A moulded hood covers the electronics of a cleaning drone and must keep spray out where its rim meets a flat plate; 150 seals are needed a year. From the plate's centre, the rim's outer line is an octagon 304 mm wide in x and 332 mm long in y, with diagonal sides on x + y = 230 and its flanks recessed by 6 mm in the middle. At 45 degrees four collars, 63 mm wide, reach 168 mm from the centre; there the rim is open for the arms, whose own foam seals must stand on this one. The rim is 1.9 mm thick and stops 1.4 mm above the plate. The plate ends 1.5 mm outside the rim's line, and screw posts inside reach x = ±148.7.

The gap is fixed at 1.4 mm, so I use 2 mm foam, which the rim squeezes by 0.6 mm, or 30%. The strip follows the rim's line from 1 mm outside it to 3.2 mm inside, so it is 4.2 mm wide and the 1.9 mm rim lands on foam even if the hood sits a little off. Outside, that leaves 0.5 mm to the plate's edge. Inside, the edge at x = 148.8 just clears the posts at 148.7, which sets the limit on width.

It is one closed ring, with no joint to leak, and it runs on under the arms so that their seals have foam to stand on. Laser cutting from sheet follows the octagon and its collars without a die, which 150 a year would hardly repay.

CAD program (CadQuery, mm):

```python
"""Gasket."""

import cadquery as cq

ARM_ANGLES = (225, 315, 45, 135)
BODY_X, BODY_Y, BODY_DIAGONAL, BODY_R = 152, 166, 230, 14
FLANK_Y, FLANK_DEPTH = 45, 6
GASKET_INSETS = (-1, 3.2)
GASKET_T = 2
COLLAR_W = 63
COLLAR_OUT = 168
COLLAR_DEEP = 10


def body_outline(inset):
    """The canopy's plan: an octagon with recessed flanks."""
    quarter = [(BODY_X - FLANK_DEPTH, FLANK_Y - FLANK_DEPTH), (BODY_X, FLANK_Y), (BODY_X, BODY_DIAGONAL - BODY_X), (BODY_DIAGONAL - BODY_Y, BODY_Y)]
    half = quarter + [(-x, y) for x, y in quarter[::-1]]
    return (
        cq.Workplane("XY")
        .polyline(half + [(-x, -y) for x, y in half])
        .close()
        .offset2D(-inset, "intersection")
        .extrude(GASKET_T)
        .edges("|Z")
        .filter(lambda e: abs(e.Center().y) > FLANK_Y + FLANK_DEPTH)
        .fillet(BODY_R - inset)
    )


def rim_outline(inset):
    """The plan of the canopy's rim, with the collars round the arms."""
    collar = (
        cq.Workplane("XY")
        .box(2 * COLLAR_DEEP, COLLAR_W - 2 * inset, GASKET_T, centered=(False, True, False))
        .edges("|Z")
        .fillet(1)
        .translate((COLLAR_OUT - inset - 2 * COLLAR_DEEP, 0, 0))
    )
    plan = body_outline(inset)
    for angle in ARM_ANGLES:
        plan = plan.union(collar.rotate((0, 0, 0), (0, 0, 1), angle))
    return plan


gasket = rim_outline(GASKET_INSETS[0]).cut(rim_outline(GASKET_INSETS[1]))

result = gasket
```
